In the vertical axis of a cutting head this plate steadies the lower end of a ball screw and stops the slide at the bottom. With the datum on the screw's axis, at the lower end of an aluminium base that covers y 4 to 39 behind the axis: the screw's journal carries a 6000 bearing (10 x 26 x 8) just below the datum, which must be free to move axially as the screw warms up; the base has M6 threads at (±36, 22), and two 8 mm dowels at (±49, 22) fix the position after alignment. Against the base's back, at y 39, stands the carriage's front plate, which reaches 10 below the datum. A rubber buffer with an M4 stud stands at (20, -8) and takes up to 2.2 kN from the slide; 40 plates a year.

The bearing's seat decides the accuracy here, so the plate is milled from 6061-T6 and the seat is bored. It is 26 wide and 9 deep for a bearing 8 wide. The spare millimetre lets the screw grow downward; over 340 mm and 30 K that is about 0.12 mm. Below the seat a 22 mm bore leaves a 2 mm shoulder, and a small chamfer leads the bearing in.

The plate is 120 x 59.5 and 20 thick. It reaches 21 in front of the axis, which leaves 8 of wall round the bearing and room for the buffer.

A blow on the buffer tries to tip the plate off the base. About its rear edge, 2.2 kN at 46.5 mm is held by two M6 screws at 16.5 mm. They take 3.1 kN each on average, and the one nearer the buffer about 3.7. Their heads are sunk from below. The dowel holes are reamed together with the base, after the nut has centred the plate. For that the M6 holes let it move by 0.3 each way, and its rear edge stands at y 38.5, 0.5 clear of the carriage's front plate. An edge flush with the base's back, at y 39, would touch the front plate, and the nut couldn't push the plate rearward at all.

The part in CadQuery (millimetres):

```python
"""Z foot plate."""

import cadquery as cq

PITCH = {3: 0.5, 4: 0.7, 5: 0.8, 6: 1, 8: 1.25, 10: 1.5, 16: 1.5, 20: 2.5, 25: 1.5}  # M16 and M25 are fine
TAP_DRILL = {3: 2.5, 4: 3.3, 5: 4.2, 6: 5, 8: 6.8, 10: 8.5, 20: 17.5, 25: 23.5}
CLEAR = {3: 3.4, 4: 4.5, 5: 5.5, 6: 6.6, 8: 9, 10: 11}
SINK = {4: 7.5, 5: 9.5, 6: 11, 8: 14, 10: 17.5}
DOWEL_HOLE = 7.98
LEAD_IN = 0.5  # chamfer at the mouth of each seat
SCREW_V, END_PLATE_T, BEARING_W, SHOULDER = -39, 20, 8, 2
REAR_GAP = 0.5  # to the carriage's front plate, so that the nut can centre this plate
FOOT_BEARING = (10, 26)
FOOT_SCREWS = [(-36, 22), (36, 22)]
END_DOWELS = [(-49, 22), (49, 22)]
FOOT_BUFFER = (20, -8)


def tapped(m, depth):
    """Cutter for a blind thread, drilled three pitches deeper."""
    r, drilled = TAP_DRILL[m] / 2, depth + 3 * PITCH[m]
    return (
        cq.Workplane("XZ")
        .polyline([(0, 0), (m / 2, 0), (m / 2, -depth), (r, -depth), (r, -drilled), (0, -drilled - 0.6 * r)])
        .close()
        .revolve(360, (0, 0), (0, 1))
    )


plate = (
    cq.Workplane("XY", origin=(0, -21, -END_PLATE_T))
    .box(120, 21 - SCREW_V - REAR_GAP, END_PLATE_T, centered=(True, False, False))
    # seat of the floating 6000 bearing
    .faces(">Z")
    .workplane(origin=(0, 0, 0))
    .cboreHole(FOOT_BEARING[1] - 2 * SHOULDER, FOOT_BEARING[1], BEARING_W + 1)
    .faces(">Z")
    .edges("%CIRCLE")
    .chamfer(LEAD_IN)
    .edges("|Z and <Y")
    .fillet(10)
)

# foot screws, sunk from below, where the workplane's y points to the front
plate = (
    plate.faces("<Z")
    .workplane(origin=(0, 0, -END_PLATE_T))
    .pushPoints([(x, -y) for x, y in FOOT_SCREWS])
    .cboreHole(CLEAR[6], SINK[6], 7)
)

plate = plate.faces(">Z").workplane(origin=(0, 0, 0)).pushPoints(END_DOWELS).hole(DOWEL_HOLE)
plate = plate.cut(tapped(4, 9).translate((*FOOT_BUFFER, 0)))

result = plate
```
